This is the stiffener that swings a plush rabbit's left ear, driven by a small servo. It turns on a fixed pin, 7.6 mm across and 5.5 long, that stands on a cover; 12 mm in front of the cover are two ribs. The servo's horn shares the pin's axis: a single arm 18 mm long with a 7.2 mm hub and a tip of 1.6 mm radius, its near face 8 mm from the cover, pointing 68 degrees below the ear's line. The way out is a slot centred 40 degrees above that line, whose ends stop a 6 mm wide neck at 33 degrees each way. The slot's sill, 11 to 15 mm from the axis and level with the ribs, carries the neck. The ear is 192 mm long with 13 mm between its cloths, and its middle runs 16 mm above the axis near the root and 8 mm near the tip. A user may hold the ear while the servo stalls at 0.18 N m. One a year is needed.

Holding the ear must not break anything, so the spar itself is the spring. It is solid PETG, printed on its back so that the beads run along the leaf.

The hub is 11.6 mm thick, which leaves 0.2 mm of play at cover and ribs, and its 8 mm bore runs on the pin. A pocket takes the horn with 0.25 mm each side at the tip and more round the horn's hub. The horn therefore pushes with 180 / 16.4 = 11 N at its tip, while pin, cover, ribs and sill keep any pull or tilt of the ear off it.

A 6 mm neck rises at 40 degrees through the slot, as deep as the hub out to 16 mm from the axis, so that it rides on the sill. Then the leaf runs straight, 16 mm above the axis. It is 8 mm deep and thins from 2.4 to 1.6 mm. At stall the end sees 1.3 N and the leaf's root 18 MPa, so it bends about 40 mm and springs back.

It ends 140 mm out in a 6 mm bead, blunt against the cloth, and the ear's last 50 mm stay soft.

The model, in CadQuery:

```python
"""Left spar. Back on z = 0, the leaf along x. 
The leaf is the servo saver: the stall torque bends its tip 40 mm, at 18 MPa; pushed fore or aft by 4 N it twists aside, with 30 N on the slot's sill"""

import math
import cadquery as cq

LEFT = 1
HEAD_SEAM = -15  # side seam, and middle plane of the ears
EAR_REST = 8
EAR_HALF = 6.5  # half the room between back and lining
SERVO_UP = 6.8
COLLAR_H = 4
SPLINE_H = 3
SPLINE_TOP = SERVO_UP + COLLAR_H + SPLINE_H
HORN_TOP = SPLINE_TOP + 1.2
HORN_HUB_D = 7.2
HORN_REACH = 18
HORN_TIP_R = 1.6
SERVO_X, SERVO_SLOPE = HEAD_SEAM + 16.5, 60  # lugs' underside in the head, and how steeply the case stands
FIT = 0.25  # play of a printed pocket, each side
LEAD_IN = 0.5
SILL = SERVO_UP + COLLAR_H + 0.2
PIVOT_BORE = 8
RUN = 0.2
SPAR_L, SPAR_RISE, SPAR_CRANK = 140, 16, 40
SPAR_BACK = SERVO_X - HEAD_SEAM + EAR_HALF - RUN  # its back lies against the ear's
SPAR_HUB_D, SPAR_HUB_H, SPAR_WALL, NECK_W, NECK_L = 19, SPAR_BACK - SILL - RUN, 1.8, 6, 16
LEAF_H, LEAF_ROOT, LEAF_TIP, LEAF_BLEND, LEAF_BEAD = 8, 2.4, 1.6, 12, 6
HORN_LAG, HORN_PLAY = EAR_REST + SERVO_SLOPE, 0.6  # at mid-swing the horn lies along the case; its hub touches nothing


def tapered(long, root, tip):
    """Two circles of these diameters, so far apart along x, and the tangents between them."""
    turn = math.asin((root - tip) / (2 * long))
    (x0, y0), (x1, y1) = [(x + d / 2 * math.sin(turn), d / 2 * math.cos(turn)) for x, d in ((0, root), (long, tip))]
    return (
        cq.Workplane("XY")
        .moveTo(x0, y0)
        .lineTo(x1, y1)
        .threePointArc((long + tip / 2, 0), (x1, -y1))
        .lineTo(x0, -y0)
        .threePointArc((-root / 2, 0), (x0, y0))
        .close()
    )


def turned(body, angle):
    """The body, turned about the pivot."""
    return body.rotate((0, 0, 0), (0, 0, 1), angle)


side = LEFT

knee_x, knee_y = SPAR_RISE / math.tan(math.radians(SPAR_CRANK)), side * SPAR_RISE
neck, horn = side * SPAR_CRANK, -side * HORN_LAG
leaf_l, horn_l, horn_tip = SPAR_L - knee_x - LEAF_BEAD / 2, HORN_REACH - HORN_TIP_R, 2 * (HORN_TIP_R + FIT)

hub = turned(tapered(horn_l, SPAR_HUB_D, horn_tip + 2 * SPAR_WALL).extrude(SPAR_HUB_H), horn)
hub = hub.union(turned(cq.Workplane("XY").box(NECK_L, NECK_W, SPAR_HUB_H, centered=(False, True, False)), neck))

leaf = (
    tapered(LEAF_BLEND, NECK_W, LEAF_ROOT)
    .extrude(LEAF_H)
    .union(tapered(leaf_l - LEAF_BLEND, LEAF_ROOT, LEAF_TIP).extrude(LEAF_H).translate((LEAF_BLEND, 0, 0)))
    .union(cq.Workplane("XY").center(leaf_l, 0).circle(LEAF_BEAD / 2).extrude(LEAF_H))  # a blunt end
    .translate((knee_x, knee_y, 0))
)
crank = turned(tapered(math.hypot(knee_x, knee_y), NECK_W, NECK_W).extrude(LEAF_H), neck)

pocket = turned(tapered(horn_l, HORN_HUB_D + 2 * HORN_PLAY, horn_tip).extrude(SPAR_HUB_H), horn)
spar = hub.union(crank).union(leaf).cut(pocket.translate((0, 0, SPAR_BACK - HORN_TOP - FIT)))

rim = [edge for wire in spar.faces(">Z").val().innerWires() for edge in wire.Edges()]
spar = spar.newObject(rim).chamfer(LEAD_IN)

result = (
    spar.faces("<Z")
    .workplane(origin=(0, 0, 0))
    .cskHole(PIVOT_BORE, PIVOT_BORE + 2 * LEAD_IN, 90)
)
```
